A double-acting clamp cylinder of 32 mm bore needs its piston, 6,000 a year, for air at up to 10 bar. It sits on an 8.47 mm stem against a 12 mm rod's shoulder and is held by an M8 locknut, 13 mm across flats and 9.2 mm high. A 7 × 1 O-ring in a groove of the stem seals the piston's hole. The barrel's closed end has a pocket, 19 mm across and 11.8 mm deep, for the nut and the rod's tip. It has to carry a 27.5 × 2.5 O-ring as its seal, a split magnet ring 25 × 31 × 3 for position switches and a split wear ring 29 × 32 × 4 that keeps metal off the bore. Each face takes a snap-in bumper ring, 20 × 25 × 3 mm with a 26 mm barb, which should stand about 1 mm proud. The cylinder's length counts against a tight mass limit, so keep the piston short.

Everything here is round about one axis, so the piston is turned from 6061-T6 bar, with the grooves, the stem's hole and the shoulder's seat cut in one chucking. They then run true to each other.

To keep it to 17.5 mm long, I sink the nut into a well 8 mm deep, inside the rings. Its last 1.2 mm stand out, 0.2 mm past the bumper, and run into the barrel's pocket. The three grooves stand side by side with lands of 1.25 mm between them. The seal's groove has a 27.55 mm root, which squeezes the O-ring from 2.5 to 2.2 mm in the bore. The rim is 31.5 mm, 0.25 mm clear all round, so only the wear ring and the seal touch.

Recesses 2 mm deep leave 1 mm of each bumper proud, and an undercut in each holds the barb without glue. At 10 bar the air adds at most 804 N to the nut's grip on the shoulder's seat, over about 36 mm², or 22 MPa. The grip itself weighs more: at 8 N m and a torque factor of 0.2 it is 8 / (0.2 × 0.008) = 5,000 N, or 139 MPa. Together they make 161 MPa, against a yield of about 275 MPa for 6061-T6. The 25 N m usual for a steel M8 joint would put some 430 MPa on the seat and crush it, so tighten the nut to 8 N m and no more. Even if the locknut's drag takes 6 N m of that, 1,250 N of grip are left, more than the 691 N with which air in front pulls the piston off its seat. A small chamfer there leads in the stem's O-ring.

The model, in FreeCAD:

```python
"""Piston."""

import FreeCAD as App
import Part
from FreeCAD import Vector

BREAK = 0.3  # lead-in chamfers
BORE = 32.0  # honed
STEM_D = 8.5  # carries the piston
PISTON_D, PISTON_L = 31.5, 17.5
SEAL_GROOVE, MAGNET_GROOVE, WEAR_GROOVE = (3.0, 3.15, 27.55), (7.4, 3.15, 25.0), (11.8, 4.15, 29.0)
BUMPER_D = 25.0
RECESS = 2.0
BARB_D, BARB_W = 26.0, 1.1  # undercut for each bumper's barb
WELL_D, NUT_WELL = 20.0, 8.0


def tube(bore, d, length, z=0.0):
    """A ring that stands on height z."""
    base = Vector(0, 0, z)
    return Part.makeCylinder(d / 2, length, base).cut(Part.makeCylinder(bore / 2, length, base))


piston = Part.makeCylinder(PISTON_D / 2, PISTON_L)
piston = piston.makeChamfer(BREAK, [e for e in piston.Edges if isinstance(e.Curve, Part.Circle)])
piston = piston.cut(Part.makeCylinder(STEM_D / 2, PISTON_L))
for start, width, root in (SEAL_GROOVE, MAGNET_GROOVE, WEAR_GROOVE):
    piston = piston.cut(tube(root, BORE, width, start))
for z, way in ((0, 1), (PISTON_L, -1)):
    piston = piston.cut(Part.makeCylinder(BUMPER_D / 2, RECESS, Vector(0, 0, z), Vector(0, 0, way)))
    piston = piston.cut(Part.makeCylinder(BARB_D / 2, BARB_W, Vector(0, 0, z + way * RECESS), Vector(0, 0, -way)))
piston = piston.cut(Part.makeCylinder(WELL_D / 2, NUT_WELL, Vector(0, 0, PISTON_L - NUT_WELL)))
# Lead-in for the stem's O-ring
piston = piston.cut(Part.makeCone(STEM_D / 2 + BREAK, STEM_D / 2, BREAK, Vector(0, 0, RECESS)))

result = piston.removeSplitter()
Part.show(result)
```
